This part closes the rear of an open bath (-40 to +200 °C), carries 2.1 kg of pump motor and heater, and screens samples from pump and coil while 12 L/min circulates; it also shows the lowest and highest filling, 36 and 12 mm below its seat. From the pump's axis (x right, y back, mm), the tank is 174 wide, ends at y 57 and is 154 deep below the seat; the lid ends at y -114, the coil starts at -105, and M4 threads lie at (±132.5, -87/82). Through it pass a 7.9 shaft, 9.53 pipes at (-37.5, 0) and (13.5, 0), 16 sleeves at (48, ±29), (-63, -25) and (-63, 12), a 5 bulb at (54.4, 0) whose 1.5 capillary stays in a slit grommet for a 6 hole, a 6.35 tube at (-12, 41) and a 22 duct at (67, 80), while 4.9 spigots at (±41, ±41) and 8 x 1.5 tabs at (±85.4, -62/58) enter it; 2,000 yearly.

Cover and screen can be one sheet. I laser-cut 1.52 mm stainless 304 and bend the screen down at the front edge, so there is no joint between the two.

**Plate:** 278 x 217 mm, with four 4.8 mm screw holes. To keep vapour in, the openings are close: 0.55 mm round the shaft and 0.2 mm round the sleeves. Pipes, spigots and tabs fit closely enough to weld.

**Screen:** its front face is 113 mm ahead of the pump's axis, between lid and coil. It is 160 mm wide, which leaves 7 mm to each tank wall, and ends 21 mm above the floor. Its 68 holes of 9.5 mm give 68 x 71 = 4,800 mm², so 12 L/min would pass them at only 0.04 m/s.

**Level marks:** two slots, 25.4 x 3.2 mm, at the two fillings. The middle holes of the top three rows are left out; three of them would cut into the lower slot.

CAD program (build123d, mm):

```python
"""Head plate. Its underside, the seat, is z = 0, and the pump's axis is at x = 0, y = 334.

The constants' heights count from the bench, where the underside is at PLATE_Z.
"""

from build123d import *

THIN, SHEET, THICK = 0.91, 1.21, 1.52
M4_CLEAR = 4.8
DECK_Z = 520
STOP_T = 1
PLATE_W, PLATE_FRONT, PLATE_REAR, PLATE_SCREW_X, PLATE_SCREW_YS = 278, 224, 441, 132.5, (247, 416)
PLATE_Z = DECK_Z + STOP_T
BAFFLE_W, BAFFLE_LOW, BAFFLE_CORNER, BAFFLE_HOLE, BAFFLE_PITCH, BAFFLE_ROW, BAFFLE_FIRST = 160, 388, 19, 9.5, 19.05, 10.6, 500
FILL_MARKS, FILL_SLOT = (485, 509), (25.4, 3.2)
PLINTH_W = 172.4
PLINTH_TAB = 8
PLINTH_FOOT_YS = (272, 392)
DUCT_AT = (67, 414)
DUCT_HOLE = 23.5
LINE = 6.35
BRAZE_GAP = 0.1
SOCKET_D = 9.7
PUMP_Y = 334
POST_L = 130
POST_PITCH = 82
POST_SPIGOT = 4.9
SHAFT_HOLE = 9
SUPPLY_X = -37.5
RETURN_X = 13.5
PURGE_X = -12
PURGE_Y = 375
HEATER_R = 48
HEATER_LEG = 29
FLOAT_AT = (-63, -25)
PROBE_AT = (-63, 12)
BULB_X = 54.4
BULB_HOLE = 6
GLAND_COLLAR = 16
GLANDS = [(HEATER_R, -HEATER_LEG), (HEATER_R, HEATER_LEG), FLOAT_AT, PROBE_AT]
DIVIDER_Z = PLATE_Z - POST_L - THIN - SHEET
X, Y, Z = Vector(1, 0, 0), Vector(0, 1, 0), Vector(0, 0, 1)
BOTH, CUT = (-1, 1), Mode.SUBTRACT
FROM_X_AXIS = (Align.CENTER, Align.MIN)


def facing(way, x, y, z):
    """A place whose z axis points that way."""
    return Plane((x, y, z), x_dir=Y if abs(way.X) else X, z_dir=way).location


PUMP = Pos(0, PUMP_Y, 0)
PLINTH_FEET = [Pos(s * (PLINTH_W - THICK) / 2, y) for s in BOTH for y in PLINTH_FOOT_YS]
PUMP_SCREWS = [facing(-Z, 0, PUMP_Y, DIVIDER_Z - THIN) * at for at in GridLocations(POST_PITCH, POST_PITCH, 2, 2)]


def holes(places, d, reach=5):
    with Locations(*places):
        Cylinder(d / 2, 2 * reach, mode=CUT)


def flange(length, t, height=0, leg=None, angle=90):
    """A bend of radius t that starts on the x axis and rises toward +y, to a height or into the outline leg."""
    with BuildPart() as bent:
        with BuildSketch(Plane.XZ):
            Rectangle(length, t, align=FROM_X_AXIS)
        revolve(axis=Axis((0, 0, 2 * t), X), revolution_arc=angle)
        with BuildSketch(Pos(0, 0, 2 * t) * Rot(angle, 0, 0) * Pos(0, 0, -2 * t)):
            add(leg) if leg else Rectangle(length, height - 2 * t, align=FROM_X_AXIS)
        extrude(amount=t)
    return bent.part


def plate_plan():
    with BuildSketch() as plan:
        with Locations((0, PLATE_FRONT)):
            RectangleRounded(PLATE_W, PLATE_REAR - PLATE_FRONT, 6, align=FROM_X_AXIS)
        with Locations(*[(s * PLATE_SCREW_X, y) for s in BOTH for y in PLATE_SCREW_YS]):
            Circle(M4_CLEAR / 2, mode=CUT)
        with Locations(DUCT_AT):
            Circle(DUCT_HOLE / 2, mode=CUT)
    return plan.sketch


top = PLATE_Z - THICK
with BuildSketch() as baffle:
    Rectangle(BAFFLE_W, top - BAFFLE_LOW, align=FROM_X_AXIS)
    fillet(baffle.vertices().group_by(Axis.Y)[-1], BAFFLE_CORNER)
    with Locations(*[(k * BAFFLE_PITCH / 2, top - BAFFLE_FIRST + row * BAFFLE_ROW) for row in range(10) for k in range(row % 2 - 7, 8, 2) if row > 2 or abs(k) > 2]):
        Circle(BAFFLE_HOLE / 2, mode=CUT)
    with Locations(*[(0, top - z) for z in FILL_MARKS]):
        SlotOverall(*FILL_SLOT, mode=CUT)
with BuildPart() as plate:
    with BuildSketch():
        add(plate_plan())
    extrude(amount=THICK)
    add(facing(-Z, 0, PLATE_FRONT, THICK) * flange(BAFFLE_W, THICK, leg=baffle.sketch))
    holes([(PURGE_X, PURGE_Y)], LINE + BRAZE_GAP)
    holes([(at.position.X, at.position.Y) for at in PUMP_SCREWS], POST_SPIGOT + 0.1)
    with Locations(*PLINTH_FEET):
        Box(THICK + 0.2, PLINTH_TAB + 0.2, 10, mode=CUT)
    with Locations(PUMP):  # all close round what passes, to keep the vapour in
        holes([(SUPPLY_X, 0), (RETURN_X, 0)], SOCKET_D)
        holes([(0, 0)], SHAFT_HOLE)
        holes(GLANDS, GLAND_COLLAR + 0.4)
        holes([(BULB_X, 0)], BULB_HOLE)

result = plate.part
```
